Four upright corners, 160 a year, carry a steel machine cabinet and continue the line of the guard posts above, which are 60 mm square with a 35 mm radius on the outer corner. Each stands on a welded base plate and ends 414 mm higher under a welded cap; 40 mm square tubes, flush with the two outer faces, butt against it 60 mm from the corner, at the bottom and again with their undersides 380 mm up. A levelling foot's M16 stud rises 30 mm inside it, centred 25 mm from both outer faces, and one corner may carry 2,450 N.

A square tube can't show a 35 mm radius on one corner only, so the post is a single sheet of 3 mm S235, laser-cut, with that corner rolled and two flanges bent inwards.

The flanges stand 60 mm from the corner and reach 40 mm in from the outer faces. Each tube end therefore meets a flat face on three of its four sides and can be welded there. The tube's outer wall, 3 mm thick, lies over the bend, whose outside radius is 6 mm: the gap is 0.8 mm at the wall's inner side and widens to 6 mm at the outer face. That groove has to be filled with weld and ground flush before painting. The bends have a 3 mm inside radius, one sheet thickness.

Between the flanges the inner corner stays open. The hollow also leaves room for the foot's stud, with about 10 mm between it and the rolled corner.

Strength doesn't decide the sheet: roughly 500 mm² of steel under 2,450 N sees about 5 MPa.

CAD program (OpenSCAD, mm):

```openscad
// Cabinet post. One sheet, rolled at the corner, with a flange for the rails on each side.

$fn = 96;

SILL_Z = 90;
DECK_Z = 510;
POST = 60;  // corner posts of cabinet and guard
POST_R = 35;
TUBE = 40;
POST_SHEET = 3;
CAP_T = 6;

height = DECK_Z - CAP_T - SILL_Z;
eps = 0.01;

// A square with one large rounded corner, which lies toward the origin.
module corner_plan(size, radius = POST_R, inset = 0, small = 1) {
    near = inset + small;
    far = size - inset - small;
    hull() {
        intersection() {
            translate([inset + radius, inset + radius]) circle(radius);
            translate([inset, inset]) square(radius);
        }
        for (p = [[far, near], [far, far], [near, far]])
            translate(p) circle(small);
    }
}

difference() {
    linear_extrude(height)
        corner_plan(POST, small = 2 * POST_SHEET);
    translate([0, 0, -eps])
        linear_extrude(height + 2 * eps)
            corner_plan(POST, POST_R - POST_SHEET, POST_SHEET, POST_SHEET);
    translate([TUBE, TUBE, -eps])
        cube([POST - TUBE + eps, POST - TUBE + eps, height + 2 * eps]);
}
```
